- Through this duct a dock sucks the dust out of a floor robot's bin, at 15 kPa.
- Datum: floor and body centre, x left, y aft, mm.
- Inlet: a flap 25.2 x 33.4 in the bin's rear wall (y 54.5), x -75.3 to -50.1, z 24.8 to 58.2. It swings 40 degrees aft about its outboard edge. A foam gasket round it ends at y 57.
- Outlet: a flat pad on the shell, 168 from the centre, facing 24.5 degrees right of aft, port z 57 to 75; 2.45 of squeezed foam between.
- In the way: a mop drive, whose front slants from y 80.8 at x -78 to y 84.2 at x -63.4, up to z 54.5; a fan duct from x -47, with a screwed foot that reaches x -51.4 from y 79.1 on, up to z 32.4; a rib at x -84; deck z 22; roof z 80.8.
- Posts for 2.9 screws at (-47, 136) and (-82.5, 66), tops at z 55.
- Hair and damp fluff must not lodge. 50,000 a year.

The bin empties at its floor, but the mop drive blocks the way aft up to z 54.5. So the duct rises first, in a shaft behind the bin, and then runs aft over the drive with its underside at z 55.

The shaft ends at y 79. The open flap reaches about 13 mm into it and still clears the rear wall. The shaft's rear foot is rounded, 10 mm inside, so fluff is turned upward and finds no corner. The upper run is 26.6 x 18 mm inside and bends once, about 5 degrees toward the pad. Its end is cut at 24.5 degrees to lie flat on the gasket, so the air meets the pad about 20 degrees off square.

A closed bent tube can't be moulded on simple cores. This piece is therefore an open trough in ABS: the core leaves upward, one slide forms the front, and a separate lid closes the top. The walls are 2 mm thick; across 26.6 mm, 15 kPa bends them with about 0.75 x 0.015 x 13.3² = 2 MPa. Two flat ears reach the posts.

The model, in FreeCAD:

```python
"""Emptying duct. A trough of 26 x 18 inside; the emptying flap swings into its shaft. Its front leans as the bin's wall does."""

import math
import FreeCAD as App
import Part
from FreeCAD import Vector

DRAFT = 0.6
FLOOR_Z = 22
CLEAR = 3.2
EAR_T = 2
GASKET_T = 3.5
FOAM_LEFT = 0.7
OUTLET = (-71.3, -51.3, 26, 57)  # the dock empties the bin here, at its floor
DUCT_Y = 57
EMPTY_X, EMPTY_Z, EMPTY_T, EMPTY_EARS = (-78, -47.4), (55, 75), 2, [(-47, 136), (-82.5, 66)]  # the emptying duct rises behind the bin, and runs aft over the mop drive
SHAFT_Y = 79
DOCK_ANGLE = 24.5
DOCK_R = 168
DOCK_HALF = 16.8
POST_Z = 55


def boss(points, z0, z1):
    """A solid on a counterclockwise polygon, from z0 to z1; it narrows on the way by the draft."""
    inset = abs(z1 - z0) * math.tan(math.radians(DRAFT))
    start = [Vector(x, y, z0) for x, y in points]
    end = []
    for i, p in enumerate(start):
        before = (p - start[i - 1]).normalize()
        after = (start[(i + 1) % len(start)] - p).normalize()
        n1 = Vector(-before.y, before.x, 0)
        n2 = Vector(-after.y, after.x, 0)
        q = p + (n1 + n2) * (inset / (1 + n1.dot(n2)))
        end.append(Vector(q.x, q.y, z1))
    faces = [Part.Face(Part.makePolygon(ring + ring[:1])) for ring in (start, end)]
    for i in range(len(start)):
        j = (i + 1) % len(start)
        faces.append(Part.Face(Part.makePolygon([start[i], start[j], end[j], end[i], start[i]])))
    return Part.Solid(Part.Shell(faces))


def shaft(points, r):
    """Extrudes a (y, z) polygon over the duct's width; r rounds its second corner."""
    x0, x1 = EMPTY_X
    corners = [Vector(x0, y, z) for y, z in points]
    solid = Part.Face(Part.makePolygon(corners + corners[:1])).extrude(Vector(x1 - x0, 0, 0))
    middle = Vector((x0 + x1) / 2, *points[1])
    return solid.makeFillet(r, [e for e in solid.Edges if e.CenterOfMass.isEqual(middle, 0.001)])


def ear(root, screw, z0, r=3.6):
    """A flat lug, from its root on the piece to its screw."""
    (xr, y), x = root, screw[0]
    a, b = Vector(xr, y - r, z0), Vector(x, y - r, z0)
    c, d = Vector(x, y + r, z0), Vector(xr, y + r, z0)
    tip = Vector(x + math.copysign(r, x - xr), y, z0)
    wire = Part.Wire([
        Part.LineSegment(a, b).toShape(),
        Part.Arc(b, tip, c).toShape(),
        Part.LineSegment(c, d).toShape(),
        Part.LineSegment(d, a).toShape(),
    ])
    return Part.Face(wire).extrude(Vector(0, 0, EAR_T))


def flap_opening(extra=0):
    """The emptying flap, which is hinged at its outboard edge."""
    x0, x1, z0, z1 = OUTLET
    x0, x1 = x0 - 4 - extra, x1 + 1.2 + extra
    z0, z1 = z0 - 1.2 - extra, z1 + 1.2 + extra
    depth = EMPTY_T + 2.5
    box = Part.makeBox(x1 - x0, depth, z1 - z0, Vector(x0, DUCT_Y - 1, z0))
    return box.makeFillet(1, [e for e in box.Edges if e.BoundBox.YLength > depth / 2])


def emptying_plan(inset=0, beyond=0):
    """From the bin's rear wall to the pad in the shell."""
    (x0, x1), front = EMPTY_X, DUCT_Y + 0.35 + inset
    turn = App.Rotation(Vector(0, 0, 1), DOCK_ANGLE)
    end = []
    for s in (1, -1):
        p = turn.multVec(Vector(s * (DOCK_HALF - inset * 1.1) + beyond * 0.35, DOCK_R - FOAM_LEFT * GASKET_T + beyond, 0))
        end.append((p.x, p.y))
    return [(x0 + inset, front), (x1 - inset, front), (x1 - inset, SHAFT_Y), *end, (x0 + inset, SHAFT_Y)]


def emptying_room():
    (z0, z1), t = EMPTY_Z, EMPTY_T
    room = shaft([(DUCT_Y, FLOOR_Z + t), (SHAFT_Y - t - 0.5, FLOOR_Z + t), (SHAFT_Y - t, z1), (DUCT_Y, z1)], 10)
    room = room.common(boss(emptying_plan(t), z1, FLOOR_Z))
    return room.fuse(boss(emptying_plan(t, 2), z1, z0 + t)).removeSplitter()


(x0, x1), (z0, z1) = EMPTY_X, EMPTY_Z
p = shaft([(DUCT_Y, FLOOR_Z), (SHAFT_Y - 0.35, FLOOR_Z), (SHAFT_Y, z0), (DUCT_Y + 0.35, z0)], 12)
p = p.common(boss([(x0, DUCT_Y - 2), (x1, DUCT_Y - 2), (x1, SHAFT_Y + 2), (x0, SHAFT_Y + 2)], z0, FLOOR_Z))
p = p.fuse(boss(emptying_plan(), z0, z1))
p = p.multiFuse([ear(((x0 + x1) / 2, y), (x, y), POST_Z) for x, y in EMPTY_EARS]).removeSplitter()
for x, y in EMPTY_EARS:
    p = p.cut(Part.makeCylinder(CLEAR / 2, EAR_T, Vector(x, y, POST_Z)))
p = p.cut(emptying_room())
p = p.cut(flap_opening(0.3))

result = p.removeSplitter()
Part.show(result)
```
